We need a housing that joins a gearmotor, two bearings and the robot's core into one stiff leg; eight a year. All distances are from its foot.

The foot stands on a corner piece inside a centring ring with a 35.2 mm bore. Six 2.2 mm thread-forming screws come from below on a 15 mm radius and reach 10.8 mm in.

The motor's gearbox is 25 mm in diameter and 23 mm long, with its face at 42 mm. That face has a 7 mm boss, 2.5 mm high, and two M3 threads 17 mm apart and 4 mm deep. The can behind it is 24.4 mm in diameter and passes out through the foot.

A 6900 bearing (22 x 6 mm) lies from 47 to 53 mm, and a 6000 (26 x 8 mm) from 54 to 62 mm. They carry the wheel's shaft in line with the motor. A fall presses them in opposite directions with about 780 N each. The motor brings its bore to about 71 °C.

At 71 °C, PLA and PETG are at or past their limit; ABS holds to about 80 °C. The sleeve is printed solid and upright, so motor bore and bearing seats come out round and in line.

It is a 35 mm tube, 59 mm long, with a 25.2 mm bore. The 4.9 mm wall takes the foot screws in 1.8 mm pilots, 13 mm deep. A 3 mm wall across the tube carries the gearbox's face, so M3 x 6 screws enter the motor by 3 mm. Grooves beside the inner seat clear their heads.

The seats step outward, so both bearings go in from the mouth. Each stops on a 45° cone. The seats are printed large, with twelve ribs that the bearing crushes to a firm fit. The outer bearing stands 3 mm out of the mouth.

A side screw, with its nut in a pocket inside the wall, keeps the gearbox from rattling.

The part in CadQuery (millimetres):

```python
"""Motor sleeve. Its foot stands on z = 0 and the side screw lies along +x. The motor goes in from the foot, and a 6900 and a 6000 bearing into the mouth."""

import math

import cadquery as cq

FLANGE_AT = 90
MOTOR_FACE = 134
NOSE_BEARING_AT = 139
SLEEVE_END = 151
SLEEVE_BEARING_END = 154
M3_CLEAR = 3.4
M3_NUT = (5.5, 2.4)  # ISO 4032: across flats, height
M3_BUTTON = (5.7, 1.65)
CRUSH_RIBS, CRUSH_RIB_D = 12, 2
CRUSH = 0.2
SNUG, PUSH = 0.2, 0.3  # play on diameter in a printed hole that locates, and in one that only guides
LEAD_IN = 0.5
CORNER_T = 2
SLEEVE_D = 35
FOOT_SCREWS, FOOT_SCREW_AT = 6, 15  # thread-forming, from behind into the sleeve's wall
FOOT_PILOT_D = 1.8
FOOT_PILOT_L = 13
WEB_T = 3
SLEEVE_RELIEF_D = 19.4  # under the nose bearing; a groove runs past its seat for the head of each screw that holds the motor
SLEEVE_SCREW_AT = 121
SLEEVE_NUT_AT = 15.2  # from the leg's axis to the floor of the nut's pocket
GEARBOX_D = 25
MOTOR_BOSS_D = 7
MOTOR_HOLES = 17
SLEEVE_BEARING = (10, 15.1, 26, 8)  # 6000
NOSE_BEARING = (10, 13.8, 22, 6)  # 6900, behind it in the sleeve
BEARING_EDGE = 0.3  # chamfer of the rings
SLEEVE_AT = FLANGE_AT + CORNER_T
SLEEVE_BEARING_AT = SLEEVE_BEARING_END - SLEEVE_BEARING[3]


def crush_ribs(tips_d, start, end):
    """They stand in the wall of a printed bearing seat, and lead in at both ends."""
    return (
        cq.Workplane("XY", origin=(0, 0, start))
        .polarArray((tips_d + CRUSH_RIB_D) / 2, 180 / CRUSH_RIBS, 360, CRUSH_RIBS)
        .circle(CRUSH_RIB_D / 2)
        .extrude(end - start)
        .edges("%CIRCLE")
        .chamfer(BEARING_EDGE)
    )


r, top, bore = SLEEVE_D / 2, SLEEVE_END - SLEEVE_AT, (GEARBOX_D + SNUG) / 2
face, pilot, relief = MOTOR_FACE - SLEEVE_AT, (MOTOR_BOSS_D + SNUG) / 2, SLEEVE_RELIEF_D / 2
seat, stop = (SLEEVE_BEARING[2] + PUSH) / 2, SLEEVE_BEARING_AT + BEARING_EDGE + PUSH / 2 - SLEEVE_AT  # the outer ring's edge stops on a 45 degree cone
nose_seat, nose_stop = (NOSE_BEARING[2] + PUSH) / 2, NOSE_BEARING_AT + BEARING_EDGE + PUSH / 2 - SLEEVE_AT
nose_mouth = stop - seat + nose_seat

sleeve = (
    cq.Workplane("XZ")
    .polyline([
        (bore + LEAD_IN, 0), (r - LEAD_IN, 0), (r, LEAD_IN), (r, top - LEAD_IN), (r - LEAD_IN, top), (seat + LEAD_IN, top), (seat, top - LEAD_IN),
        (seat, stop), (nose_seat, nose_mouth), (nose_seat, nose_stop), (relief, nose_stop - nose_seat + relief), (relief, face + WEB_T),
        (pilot, face + WEB_T), (pilot, face + LEAD_IN), (pilot + LEAD_IN, face), (bore, face), (bore, LEAD_IN),
    ])
    .close()
    .revolve(360, (0, 0, 0), (0, 1, 0))
    .union(crush_ribs(SLEEVE_BEARING[2] - CRUSH, stop, top - LEAD_IN))
    .union(crush_ribs(NOSE_BEARING[2] - CRUSH, nose_stop, nose_mouth))
)

motor_screws = cq.Workplane("XY", origin=(0, 0, face + WEB_T)).polarArray(MOTOR_HOLES / 2, 90, 360, 2)
sleeve = sleeve.cut(motor_screws.circle(M3_CLEAR / 2).extrude(-WEB_T))
sleeve = sleeve.cut(motor_screws.circle(M3_BUTTON[0] / 2 + PUSH).extrude(stop - face - WEB_T))

sleeve = sleeve.cut(
    cq.Workplane("XY")
    .polarArray(FOOT_SCREW_AT, 180 / FOOT_SCREWS, 360, FOOT_SCREWS)
    .circle(FOOT_PILOT_D / 2)
    .extrude(FOOT_PILOT_L)
)

# The side screw, finger tight, keeps the gearbox's thick shell from rattling in the bore. Its nut goes in from inside and bears on the wall.
side_screw = cq.Workplane("YZ", origin=(0, 0, SLEEVE_SCREW_AT - SLEEVE_AT))
flat = (M3_NUT[0] + SNUG) / 2
corner = flat / math.cos(math.radians(30))
sleeve = sleeve.cut(
    side_screw
    .polyline([(flat, -corner / 2), (flat, corner / 2), (0, corner), (-flat, corner / 2), (-flat, -corner / 2), (0, -corner)])
    .close()
    .extrude(SLEEVE_NUT_AT)
)
sleeve = sleeve.cut(side_screw.circle(M3_CLEAR / 2).extrude(SLEEVE_D))

result = sleeve
```
